- The front support of a two-wheel robot car that steers by its rear wheels, so this roller must roll ahead and slide sideways with little drag.
- Its axis is fixed, 6.5 mm above the floor.
- Datum: the middle of the axis. Two nylon arms stand with their inner faces at ±10.5 mm and outer faces at ±13.2. Each has a 4.3 mm seat, open below through a 3.6 mm throat that springs.
- Room round it: 7 mm radius at the middle, narrowing to 3.2 mm at the arms.
- Load 1 N; speed 0.3 m/s, about 440 rpm; dust and hair from classroom floors.
- No budget for another mould. 30,000 a year.

Sliding sideways wants a small, smooth contact, so the roller is a double cone with a round crown of 5 mm radius. Only the crown touches the floor, at 13 mm diameter. The cones fall to 5 mm at the ends, which follows the room between the arms.

Acetal slides well on floors and in nylon seats without grease. A solid body 13 mm thick would sink and take long to cool in a mould, and there is no money for one, so it is turned from bar. One chucking keeps crown and stubs true to each other, and the tread has no seam.

The 4 mm stubs have 0.3 mm play in their seats and must spring the throat by 0.4 mm to go in. They reach 14.6 mm, 1.4 beyond the arms, so the whole seat bears. Their ends have 0.4 mm chamfers. The body is 20.2 mm long, which leaves about 0.4 mm to each arm.

The model, in FreeCAD:

```python
"""Roller. Axis along z: a double cone with a round crown, and a stub at each end."""

from math import acos, atan2, cos, degrees, radians, sin

import FreeCAD as App
import Part
from FreeCAD import Vector

ROLLER_D = 13
ROLLER_HALF = 10.1
ROLLER_END_D = 5
CROWN_R = 5
STUB_D, STUB_END, STUB_CHAMFER = 4, 14.6, 0.4


def polar(radius, angle):
    return Vector(radius * cos(radians(angle)), 0, radius * sin(radians(angle)))


def crown_end():
    """Point in the XZ plane at which the roller's cone touches its crown."""
    centre = Vector(ROLLER_D / 2 - CROWN_R, 0, 0)
    reach = Vector(ROLLER_END_D / 2, 0, ROLLER_HALF) - centre
    return centre + polar(CROWN_R, degrees(atan2(reach.z, reach.x) - acos(CROWN_R / reach.Length)))


stub, crown = STUB_D / 2, ROLLER_D / 2
upper = [
    crown_end(),
    Vector(ROLLER_END_D / 2, 0, ROLLER_HALF),
    Vector(stub, 0, ROLLER_HALF),
    Vector(stub, 0, STUB_END - STUB_CHAMFER),
    Vector(stub - STUB_CHAMFER, 0, STUB_END),
    Vector(0, 0, STUB_END),
]
lower = [Vector(p.x, 0, -p.z) for p in reversed(upper)]
crown_arc = Part.Arc(lower[-1], Vector(crown, 0, 0), upper[0]).toShape()
profile = Part.Wire([crown_arc] + Part.makePolygon(upper + lower).Edges)
roller = Part.Face(profile).revolve(Vector(0, 0, 0), Vector(0, 0, 1), 360)

result = roller
Part.show(result)
```
